Design one half of a kettle's pouring spout, the half on one side of the vertical plane through the kettle's axis. Its mirrored partner meets it on that plane, and the seam must end up invisible.

Heights are from the hob, radii from the axis. The spout sits on a vertical wall of radius 100, which above height 106 curves inwards at 25 mm radius. It must cover a field of strainer holes from 61.5 to 111.5 mm high, reaching 13.75 mm to each side of the plane. A handle foot occupies the shoulder in the same plane out to radius 90. Shelf depth limits the reach to radius 180.

Overfilled to 3.2 litres, the water stands at 111 mm and must stay in until the kettle is tilted. The stream should be narrow and break off cleanly. Boiling water and steam pass through. 20,000 of this half are needed yearly.

Splitting the spout on its middle plane lets each half leave a press die, although the whole spout curves and flares. I use 0.6 mm 304 stainless: it stands boiling water, welds to its partner, and the seam can be ground flush and polished.

The oval section narrows from about 37 mm wide at the wall, which covers the holes, to 19 mm at the lip, which gathers the stream. The lip's lowest point is at 131 mm, 20 mm above the overfilled level. There the belly turns outwards to a thin edge, so the stream can break off. It reaches 151 mm from the axis.

At the root the sheet turns through a 2.6 mm outside radius, just over four thicknesses, into a flange that lies on the wall. The whole flange is an oval of 45 by 65 mm, so this half has 22.5 mm of its width. It gives a continuous edge to weld, clear of the handle's foot.

The model, in CadQuery:

```python
"""Spout front."""

import cadquery as cq
from math import cos, radians, sin, tan

CAP_R = 87.5
CAP_H = 7
CAP_FLARE = 12
CAP_T = 0.5
STEP_Z = 7.5
BRAZE_GAP = 0.1
BODY_R = 100
HEEL_ANGLE = 57
SHOULDER_R, SHOULDER_Z, SHOULDER_ANGLE, SHOULDER_BLEND = 74, 135, 27, 25
MOUTH_R = 55
SPOUT_ROWS = [
    ((92, 105), (90, 57.5), 38),
    ((100, 112.5), (105, 58.5), 37),
    ((106, 118), (119, 67.5), 35),
    ((111.5, 123), (128, 83.5), 31),
    ((117.5, 128.5), (134.5, 100.5), 26),
    ((123, 133.5), (140, 117), 22),
    ((128.5, 138.5), (151.5, 131.5), 19),
]
LIP_CENTRE, LIP_R = (157, 192), 61
SPOUT_BLEND, FLANGE_Z, FLANGE_H = 3.2, 86, 65
SPOUT_T, FLANGE_W = 0.6, 45


def slope(angle):
    return tan(radians(angle))


def step_r(z):
    return CAP_R - (CAP_H - z) * slope(CAP_FLARE) - (CAP_T + BRAZE_GAP) / cos(radians(CAP_FLARE))


def shoulder_z(r):
    return SHOULDER_Z - (r - SHOULDER_R) * slope(SHOULDER_ANGLE)


HEEL_Z = STEP_Z + (BODY_R - step_r(STEP_Z)) * slope(HEEL_ANGLE)


def spline_tangents(points):
    """The directions, at its points, of the spline through them."""
    lengths = [0.0]
    for a, b in zip(points, points[1:]):
        lengths.append(lengths[-1] + (b - a).Length)
    spline = cq.Edge.makeSpline(points, parameters=lengths)
    return [spline.tangentAt(length, mode="parameter") for length in lengths]


def wall_form(offset):
    """A quarter turn of the body wall, its outside moved out by offset."""
    angle = radians(SHOULDER_ANGLE)
    r = BODY_R + offset
    rise = offset / cos(angle)
    corner_z = shoulder_z(r) + rise
    # Distance from the shoulder's corner to the ends of its blend
    reach = (SHOULDER_BLEND + offset) * slope((90 - SHOULDER_ANGLE) / 2)
    return (
        cq.Workplane("XZ")
        .moveTo(MOUTH_R, HEEL_Z)
        .lineTo(r, HEEL_Z)
        .lineTo(r, corner_z - reach)
        .tangentArcPoint((r - reach * cos(angle), corner_z + reach * sin(angle)), relative=False)
        .lineTo(MOUTH_R, shoulder_z(MOUTH_R) + rise)
        .close()
        .revolve(90, (0, 0), (0, 1))
        .rotate((0, 0, 0), (0, 0, 1), -45)
    )


def spout_form(depth):
    """The solid spout blended into the wall: the outside of its sheet at depth 0, the inside at SPOUT_T."""
    back, belly = ([cq.Vector(row[k][0], 0, row[k][1]) for row in SPOUT_ROWS] for k in (0, 1))
    across = cq.Vector(0, 1, 0)
    sections = []
    for a, b, back_way, belly_way, (*_, width) in zip(
        back, belly, spline_tangents(back), spline_tangents(belly), SPOUT_ROWS
    ):
        a = a + across.cross(back_way) * depth
        b = b - across.cross(belly_way) * depth
        sections.append(
            cq.Wire.makeEllipse(
                (a - b).Length / 2, width / 2 - depth, (a + b) * 0.5, (a - b).cross(across), a - b
            )
        )
    # The box holds only the seam between spout and wall
    seam = cq.selectors.BoxSelector(
        (BODY_R - 10, -25, 50), (BODY_R + 10, 25, 120), boundingbox=True
    )
    return (
        cq.Workplane(obj=cq.Solid.makeLoft(sections))
        .union(wall_form(SPOUT_T - depth))
        .edges(seam)
        .fillet(SPOUT_BLEND - SPOUT_T + depth)
    )


def make_spout_front():
    # The spout is two pressed halves, whose seam is ground flush
    front = cq.Workplane("XZ").rect(4 * BODY_R, 4 * BODY_R).extrude(BODY_R)
    lip = cq.Workplane("XZ").center(*LIP_CENTRE).circle(LIP_R).extrude(FLANGE_W, both=True)
    flange_trim = (
        cq.Workplane("YZ")
        .center(0, FLANGE_Z)
        .circle(2 * BODY_R)
        .ellipse(FLANGE_W / 2, FLANGE_H / 2)
        .extrude(BODY_R + 2 * SPOUT_T)
    )
    return spout_form(0).intersect(front).cut(lip).cut(spout_form(SPOUT_T)).cut(flange_trim)


result = make_spout_front()
```
